A soft seal ring in a water valve could fold inward into the stream, and this part stands inside it to prevent that. Taking the valve seat as datum, the seat has an 11 mm hole, a ceramic disc with ports out to 12.6 mm diameter lies 3.8 mm above it, and the seal grips the part with a bead of 11.8 mm free bore centred at 1.9 mm; the part must not carry the load between seat and disc, which belongs to the seal. It passes 12 L/min of drinking water at up to 75 °C, and 100,000 are needed a year.

A plain ring does this job, so it is parted from stainless 304 tube, 12 mm outside with a 0.5 mm wall, and tumbled to take off burrs that could cut the seal.

The 12 mm outside gives 0.2 mm of interference with the bead, enough to carry the ring during assembly. It is also wider than the 11 mm seat hole, so the ring cannot drop through. The 11 mm bore matches that hole and adds no step to the stream, though it does cover the outer edge of the disc's ports.

At 3 mm long it leaves 0.8 mm free between seat and disc. The seal therefore keeps its full squeeze, and the ring cannot jam the disc.

CAD program (CadQuery, mm):

```python
"""Seal support. z = 0 is the ring's end toward the valve seat, 0.4 mm above the seat when the ring is centred on the seal's bead."""

import cadquery as cq

SUPPORT_D, SUPPORT_H, SUPPORT_WALL = 12, 3, 0.5
outside = SUPPORT_D
bore = SUPPORT_D - 2 * SUPPORT_WALL
height = SUPPORT_H

result = cq.Workplane("XY").circle(outside / 2).circle(bore / 2).extrude(height)
```
